Design the end piece of a small robot arm. It carries the tool and closes the last joint.

Datum: the joint's seam, z = 0, positive toward the tool.

- Joint: a spigot 79.9 mm across and 9 mm long enters at z = 0. Eight radial M3 countersunk screws hold it at z = 4.5, the first at 22.5°, with a 3 mm pin at 0°. A rubber band covers them, on a seat 87.6 mm across and 9 mm wide.
- Tool: ISO 9409-1-50-4-M6, dowel at 0°.
- Inside: a 66 mm circuit board on two M3 standoffs at 90° and 270°, 42 mm apart, and a cable loop. They need 76 mm across, down to z = 32.
- Outlet: a panel socket put in from inside at 180°, z = 20. Thread M10 × 0.75, 8 mm long; 13 mm hexagon behind the wall; nut outside.

Payload 5 kg, peak torque 54 N m, IP54. 600 a year.

The tool face needs an h8 pilot and an H7 recess square to the joint's bore, so the piece is turned from 6061-T6, then milled and anodised. At 600 a year that needs no casting tool.

The torque puts 54 / 0.025 = 2.2 kN on the four M6 screws together, which their clamping carries by friction. Their threads are 8 mm deep.

The room is 77 mm across and ends at z = 32; the tool face lies at z = 46. That leaves an 8 mm floor behind the 6 mm recess. The M6 drill points stop about 2 mm short of the room, so no tool hole opens a way in for water.

At the outlet, a flat is milled inside and a spot face outside, 39 and 42 mm from the axis, leaving a 3 mm wall that the socket's thread spans with its nut. The inner cut runs up to the open end because its cutter comes in there. Its ledge stops the hexagon from turning. A flat at 38.5 mm would only touch the round bore, and its ledge would have no height in the middle and 0.18 mm at the hexagon's corners, 3.75 mm to each side. So the flat lies 0.5 mm further out, which makes the ledge 0.5 to 0.7 mm high. The cut clears the joint's 80 mm bore by only 0.07 mm, at its rounded sides, so the cutter is set from that bore's axis.

The model, in build123d:

```python
"""Tool flange. z = 0 is the joint's seam, and the tool lies toward -z: the brief's z = 46 is z = -46 here."""

import functools
import math
from build123d import *

LEAD = 0.5  # lead-in chamfer of bores and spigots
SLIP = 0.02  # on each side of the pin in its slot
RELIEF = 0.5  # between faces that must not touch
CLEAR = {2: 2.4, 2.5: 2.9, 3: 3.4, 4: 4.5, 8: 8.5}  # clearance holes
PITCH = {2: 0.4, 2.5: 0.45, 3: 0.5, 4: 0.7, 6: 1}
SUNK_HEAD = {2: (4.48, 1.3), 2.5: (5.6, 1.5), 3: (6.72, 2), 4: (8.96, 2.5)}  # ISO 10642: head, key
SUNK = 0.2  # countersunk heads lie this far under the face
STANDOFF = 6
BLIND = 7.5  # depth of blind M3 threads
SEAL_W, LIP, WASHER = 4, 1.5, 1  # width of the lip seals, of bearing shoulders, of the fitted wave washer
THIN_W = 4  # width of the rear and tail bearings
READER_T = 1.5
SENSOR_H = 2
AIR_GAP = 0.5


class Joint:
    """Each pair gives the large joint's size, then the small one's. z runs from the housing's mouth to the cap, x through the port."""

    def __init__(s, k):
        s.name = ("Large", "Small")[k]
        # Housing and cap
        s.barrel_r = (63, 47)[k]
        s.port_r = (61, 45)[k]
        s.cross = (64, 48)[k]  # mouth to the port's axis
        s.reach = (76, 57)[k]  # barrel's axis to the port's face
        s.rim = ((79, 93, 129), (58, 72, 103))[k]  # the rim's arc: opposite the port, at the axis, over the port
        s.top = (133, 112)[k]  # middle of the cap's crown
        s.ring_in, s.ring_out = ((48, 57), (32.5, 41))[k]
        s.wall = 3.5
        s.back_r = s.barrel_r - s.wall
        s.front_r = (57.5, 42.3)[k]  # room round the gear
        # Socket and spigot, by which every link is fixed to the next
        s.band_w, s.band_t = ((12, 1.5), (9, 1.2))[k]
        s.band_r = s.port_r - s.band_t
        s.band_stretch = (0.9, 0.7)[k]  # a seam band's bore is moulded this much under its seat's radius, so that it stays tight when hot
        s.socket_r = (55, 40)[k]  # H7
        s.spigot_in = (49, 35)[k]
        s.screw, s.screws = ((4, 12), (3, 8))[k]  # thread of the main screws, and count of the radial ones
        s.link_screw = (10, 8)[k]  # length of the radial screws and the pin
        s.slot_deep = s.band_w / 2 + s.screw / 2 + 0.5
        s.angles = [(n + 0.5) * 360 / s.screws for n in range(s.screws)]
        # Strain wave gear of hat type with its crossed roller bearing
        s.gear = (25, 17)[k]  # frame size
        s.gear_r, s.gear_bolt_r = ((55, 51), (40, 37))[k]
        s.spline_r, s.spline_bolt_r = ((42.5, 38.5), (30, 27))[k]
        s.teeth_r, s.race_r, s.roller = ((31.6, 43.5, 2.8), (21.8, 31.1, 2.2))[k]
        s.boss_r = s.race_r + 1.5  # bore of the flexspline's boss, H7
        s.plate_ring_r = (46, 33.5)[k]  # O-ring under that boss, inside its screws
        s.cam_r = (22.5, 15)[k]
        s.cam_seal = ((20, 23.5), (14, 17.5))[k]  # the cam's hub, and the seat of its seal in the output flange
        s.spline_z, s.bearing_z, s.brim_z = ((4, 14, 34), (3, 12, 28))[k]
        s.plate_z, s.casing_z, s.seat_z = ((37, 41, 45), (30.5, 34, 37))[k]
        s.post_z = (55, 45)[k]  # back of the housing's seat ring
        s.gear_screw, s.output_screw = ((40, 25), (30, 20))[k]  # lengths
        s.module_screw, s.module_screw_l, s.module_bolt_r = ((2.5, 16, 50.5), (2, 14, 36.8))[k]
        s.cam_screw, s.cam_screw_l, s.cam_screws, s.cam_bolt_r = ((3, 10, 6, 14.3), (2, 8, 4, 10.5))[k]
        s.nose_z = s.bearing_z - 2
        s.cam_z = s.nose_z - (3.5, 3)[k]  # under the heads of the cam's screws
        # Output flange and cable tube
        s.web_z, s.collar_z, s.seal_z = -2, 1.5, 2
        s.seal_r = (59, 43.5)[k]
        s.seam_r = s.seal_r - 0.8  # the shoulder that seats on a socket's face
        s.o_ring_r = (34.5, 23.5)[k]
        s.pocket_r, s.pocket_z = (13.5, 11)[k], s.spline_z + RELIEF - SEAL_W  # inner wall and floor of the pocket for the cam's seal
        s.tube_r, s.tube_in, s.tail_r = ((10.5, 8.5, 10), (8, 6.25, 7.5))[k]
        # Frameless motor, shaft and casing
        s.stator_r, s.stack, s.overhang, s.bare = ((42.5, 20, 5.5, 2.2), (30, 10, 4.5, 1.8))[k]
        s.air_r, s.rotor_r = ((31.5, 25.5), (21.5, 16.5))[k]
        s.wire = (2, 1.6)[k]
        s.casing_r = (46, 33)[k]
        s.ring_r = s.casing_r + 0.5  # bore of the housing's seat ring
        s.stack_z = s.casing_z + 1.5 + s.overhang
        s.stack_end = s.stack_z + s.stack
        s.winding_r = s.stator_r - s.bare
        s.wall_z = s.stack_end + s.overhang + 1
        s.brake_z = s.wall_z + THIN_W + WASHER + LIP
        s.notch_x = s.winding_r - 1
        s.front_bearing = ((17.5, 22, 5), (12.5, 16, 4))[k]  # 6707, 6705: inner radius, outer radius, width
        s.rear_bearing = ((15, 18.5, THIN_W), (12.5, 16, THIN_W))[k]  # 6706, 6705
        s.tail_bearing = (s.tail_r, (13.5, 10.5)[k], THIN_W)  # 6704, 6702
        s.front_z = s.casing_z - s.front_bearing[2]
        s.snap_r, s.snap_w, s.snap_t = ((17, 2.3, 1.5), (12.15, 1.75, 1.2))[k]  # snap ring SW 35, SW 25: its groove, width and thickness
        s.retainer_bolt_r = s.front_bearing[1] + 2.2
        s.hub_z = s.front_z - 2.5 - SEAL_W
        s.shaft_in, s.nose_in = (11.25, 8.5)[k], s.tube_r + 0.2
        s.disc_r, s.flat, s.track_seat = ((14.5, 13.5, 13), (12, 11, 10.5))[k]  # seats of brake disc and encoder ring
        s.relief = ((5, 12, 21.8), None)[k]  # lightening holes in the rotor's hub: size, count, radius
        # Brake, encoders and drive board
        s.brake_r, s.brake_l, s.brake_bolt_r, s.brake_screw = ((39, 17, 35, 35), (29, 13, 25.3, 30))[k]
        s.lining_r, s.brake_in = ((31, 19), (21.5, 15))[k]
        s.carrier_z = s.brake_z + s.brake_l
        s.track_z = s.carrier_z + 6  # the plane of both encoder tracks
        s.floor_z = s.track_z + AIR_GAP + SENSOR_H + READER_T
        s.back_z = s.floor_z + THIN_W + LIP
        s.carrier_in = s.brake_bolt_r - 4
        s.track_r, s.reader_bolt_r = ((23, 27), (19, 18.3))[k]
        s.set_angles = ((180, 270), (90, 180))[k]  # of the output ring's set screws
        s.board_z = s.back_z + STANDOFF
        s.board_r, s.plug_r = ((52, 46), (40, 35.3))[k]
        s.port_angle, s.port_control_angle = ((46, 31), (41, 22))[k]  # of the harness's two sockets under the board
        s.post_tie_z = (86, 66)[k]
        s.post_r, s.post = ((52.5, 60), (37, 50))[k]  # the cap's posts
        s.rated, s.peak = ((140, 200), (24, 54))[k]  # N m at the output, with 69% through gear and seals


SMALL = Joint(1)
DOWEL = 6
DOWEL_DEEP = 8
TOOL_L, TOOL_BODY, TOOL_NOSE_R = 46, 32, 39
TOOL_PILOT_R, TOOL_PILOT = 31.5, 6.5  # 63 h8
TOOL_RECESS_R, TOOL_RECESS = 15.75, 6  # 31.5 H7
TOOL_BOLT_R, TOOL_THREAD, TOOL_DEEP, TOOL_ANGLES = 25, 6, 8, (45, 135, 225, 315)
TOOL_FLOOR, TOOL_BORE = 32, 38.5
TOOL_POST_R = 21
TOOL_POST_ANGLES = (90, 270)
OUTLET_Z, OUTLET_WALL, OUTLET_PAD, OUTLET_CUTTER = 20, 3, 18, 10  # seat of the M8 tool socket
OUTLET_THREAD = (10, 0.75)
OUTLET_HEX = 13
OUTLET_LEDGE = 0.5  # the inner flat lies this far outside the bore, so that its ledge keeps the hexagon from turning
PANEL_PLAY = 0.2  # of the socket in its hole, and of its hexagon over the ledge
UP = (Align.CENTER, Align.CENTER, Align.MIN)
FLIP = Rot(180, 0, 0)


def outline(corners):
    """The corners (r, z) of a half section; a third number chamfers that corner."""
    points = []
    for k, corner in enumerate(corners):
        here = Vector(corner[:2])
        if len(corner) == 2:
            points.append(corner)
            continue
        for other in (corners[k - 1], corners[(k + 1) % len(corners)]):
            cut = here + (Vector(other[:2]) - here).normalized() * corner[2]
            points.append((cut.X, cut.Y))
    return points


def section(corners):
    with BuildSketch(Plane.XZ) as half:
        with BuildLine():
            Polyline(outline(corners), close=True)
        make_face()
    return half.sketch


def turned(corners):
    with BuildPart() as solid:
        revolve(section(corners), Axis.Z)
    return solid.part


def circle(radius, angles, z=0):
    """Places on a bolt circle."""
    return [Rot(0, 0, angle) * Pos(radius, 0, z) for angle in angles]


def spokes(radius, angles, z):
    """Places round a cylinder, each with its z pointing outward."""
    return [place * Rot(0, 90, 0) for place in circle(radius, angles, z)]


def drill_depth(d, deep):
    """The full diameter of the tap drill runs three pitches past a blind thread."""
    return deep + 3 * PITCH[d]


def tapped(d, deep):
    """A blind thread that goes down from z = 0, with its tap drill's point."""
    core, end = (d - PITCH[d]) / 2, drill_depth(d, deep)
    return turned([(0, 0), (d / 2, 0), (d / 2, -deep), (core, -deep), (core, -end), (0, -end - 0.36 * core)])


def reamed(d, deep):
    """A blind dowel hole that goes down from z = 0; its pilot is drilled one millimetre further."""
    core = d / 2 - 0.1
    return turned([(0, 0), (d / 2, 0), (d / 2, -deep), (core, -deep), (core, -deep - 1), (0, -deep - 1 - 0.36 * core)])


def countersink(d):
    return SUNK_HEAD[d][0] + 2 * SUNK


def sunk_hole(d, deep):
    mouth, bore = countersink(d) / 2, CLEAR[d] / 2
    return turned([(0, SUNK), (mouth + SUNK, SUNK), (bore, bore - mouth), (bore, -deep), (0, -deep)])


@functools.cache
def socket_holes(s):
    """The radial screws' countersinks and the pin's slot; the seam band covers them."""
    with BuildPart() as holes:
        with Locations(spokes(s.band_r, s.angles, -s.band_w / 2)):
            add(sunk_hole(s.screw, s.band_r - s.socket_r + 1))
        with Locations((s.socket_r - 1, 0, 0)):
            Box(s.port_r - s.socket_r + 1, s.screw + 2 * SLIP, s.slot_deep, align=(Align.MIN, Align.CENTER, Align.MAX))
    return holes.part


def panel_seat(thread, hexagon, wall, pad, cutter, top):
    """For a socket that is put in from inside. z points out of the wall's inner face, and x up to the mouth, which is top away."""
    with BuildPart() as seat:
        with BuildSketch(Plane.YZ.offset(-hexagon / 2 - PANEL_PLAY)):
            with Locations((0, -cutter / 2)):
                SlotCenterToCenter(flat_width(hexagon), cutter)
        extrude(amount=hexagon / 2 + PANEL_PLAY + top)
        Cylinder((thread[0] + PANEL_PLAY) / 2, wall, align=UP)
        with Locations((0, 0, wall)):
            Cylinder(pad / 2, pad, align=UP)
    return seat.part


def flat_width(hexagon):
    return math.ceil(hexagon / math.cos(math.radians(30)))


def tool_section():
    s, nose = SMALL, TOOL_PILOT - TOOL_L
    return [(0, TOOL_RECESS - TOOL_L), (TOOL_RECESS_R, TOOL_RECESS - TOOL_L), (TOOL_RECESS_R, -TOOL_L, LEAD), (TOOL_PILOT_R - 0.01, -TOOL_L, LEAD), (TOOL_PILOT_R - 0.01, nose),
            (TOOL_NOSE_R, nose, 1), (TOOL_NOSE_R, -TOOL_BODY - 4), (s.port_r, -TOOL_BODY), (s.port_r, -s.band_w), (s.band_r, -s.band_w), (s.band_r, 0),
            (s.socket_r, 0, LEAD), (s.socket_r, -s.band_w - 1), (TOOL_BORE, -s.band_w - 2.5), (TOOL_BORE, -TOOL_FLOOR), (0, -TOOL_FLOOR)]


OUTLET = Location(Plane((-TOOL_BORE - OUTLET_LEDGE, 0, -OUTLET_Z), x_dir=(0, 0, 1), z_dir=(-1, 0, 0)))

with BuildPart() as part:
    revolve(section(tool_section()), Axis.Z)
    add(socket_holes(SMALL), mode=Mode.SUBTRACT)
    with Locations([place * FLIP for place in circle(TOOL_BOLT_R, TOOL_ANGLES, -TOOL_L)]):
        add(tapped(TOOL_THREAD, TOOL_DEEP), mode=Mode.SUBTRACT)
    with Locations(Pos(TOOL_BOLT_R, 0, -TOOL_L) * FLIP):
        add(reamed(DOWEL, DOWEL_DEEP), mode=Mode.SUBTRACT)
    with Locations(circle(TOOL_POST_R, TOOL_POST_ANGLES, -TOOL_FLOOR)):
        add(tapped(3, BLIND), mode=Mode.SUBTRACT)
    with Locations(OUTLET):
        add(panel_seat(OUTLET_THREAD, OUTLET_HEX, OUTLET_WALL, OUTLET_PAD, OUTLET_CUTTER, OUTLET_Z), mode=Mode.SUBTRACT)

result = part.part
```
